Join the two rear wing sleeves of a drone at the centre of its hull, so that bending passes from one wing to the other.

Datum: the centre plane, and the front face of a plywood frame to which the joiner is bonded. The sleeves are carbon tubes, 14 mm outside, starting 6 mm each side of centre. Each leans 4.2° aft and 1.4° up going outboard. At 28 mm from centre its axis lies 8 mm ahead of the frame.

Two hull tubes pass underneath; their tops are 12 mm below the sleeve axes. A window in the frame begins 12 mm above them.

Worst case is full rotor thrust, 27 N at 409 mm from centre on each side. We build 40 aircraft a year with one joiner each.

At 28 mm from centre the moment is 27 × 0.381 = 10.3 N m. The angles matter more than strength, since they set the wings' sweep and dihedral.

I saw the block from 18 mm square 6061 bar, 56 mm long. It stays 9 mm above and below its middle, clear of the tubes and the window, and its flat back bonds to the frame. A drilling jig holds both compound angles, so nobody sets them by hand.

Two blind bores of 14.1 mm take the sleeves with a thin glue line. They stop 5 mm from centre, which leaves 1 mm for glue beyond each sleeve and about 10 mm of solid metal between them. A drill ground flat finishes the floors through the same jig, since an ordinary point would run 4 mm deeper and leave under 2 mm between the bores.

The lean brings each bore within 1 mm of the back face at its mouth. Even there the section keeps about 750 mm³, so 10.3 N m gives 14 MPa, far below what 6061-T6 bears.

The part in CadQuery (millimetres):

```python
"""Spar block, drawn about its own middle, 9 mm ahead of the frame's front face: x to port, y aft, z up.

The wing's and frames' figures count from the aircraft's centre plane, nose and feet.
"""

import math
import cadquery as cq

REAR_POD_X = 409
LEAD, SWEEP, CHORD, TAPER, HEIGHT, RISE, INCIDENCE = 742, 0.1, 153, -0.09, 203, 0.024, 1
CAMBER = 0.02
FRAME_Y = 798
SPAR_SHARE = 0.3
SLEEVE_D = 14
SPAR_START = 6
SPAR_BLOCK = (56, 18, 18)


def bar(start, end, d):
    return cq.Solid.makeCylinder(d / 2, (end - start).Length, start, end - start)


def wing_chord(x):
    return CHORD + TAPER * x


def wing_point(x, aft, up=0.0):
    tilt = math.radians(INCIDENCE)
    return cq.Vector(x, LEAD + SWEEP * x + aft * math.cos(tilt) + up * math.sin(tilt),
                     HEIGHT + RISE * x - aft * math.sin(tilt) + up * math.cos(tilt))


def mean_line(x, share):
    """The point midway between the skins at that share of the chord."""
    chord = wing_chord(x)
    return wing_point(x, share * chord, 4 * CAMBER * chord * share * (1 - share))


def spar_point(x):
    through = mean_line(REAR_POD_X, SPAR_SHARE)
    return through + cq.Vector(1, SWEEP + SPAR_SHARE * TAPER, RISE) * (x - through.x)


def spar_block_bores():
    """Mouth and floor of each sleeve's seat, about the block's middle."""
    middle = spar_block_centre()
    return [tuple(cq.Vector(side * p.x, p.y, p.z) - middle for p in (spar_point(SPAR_BLOCK[0] / 2), spar_point(SPAR_START - 1)))
            for side in (1, -1)]


def spar_block_centre():
    return cq.Vector(0, FRAME_Y - SPAR_BLOCK[1] / 2, round(spar_point(SPAR_BLOCK[0] / 4).z))


joiner = cq.Workplane("XY").box(*SPAR_BLOCK)
for mouth, floor in spar_block_bores():
    joiner = joiner.cut(bar(mouth + (mouth - floor) * 0.1, floor, SLEEVE_D + 0.1))

result = joiner
```
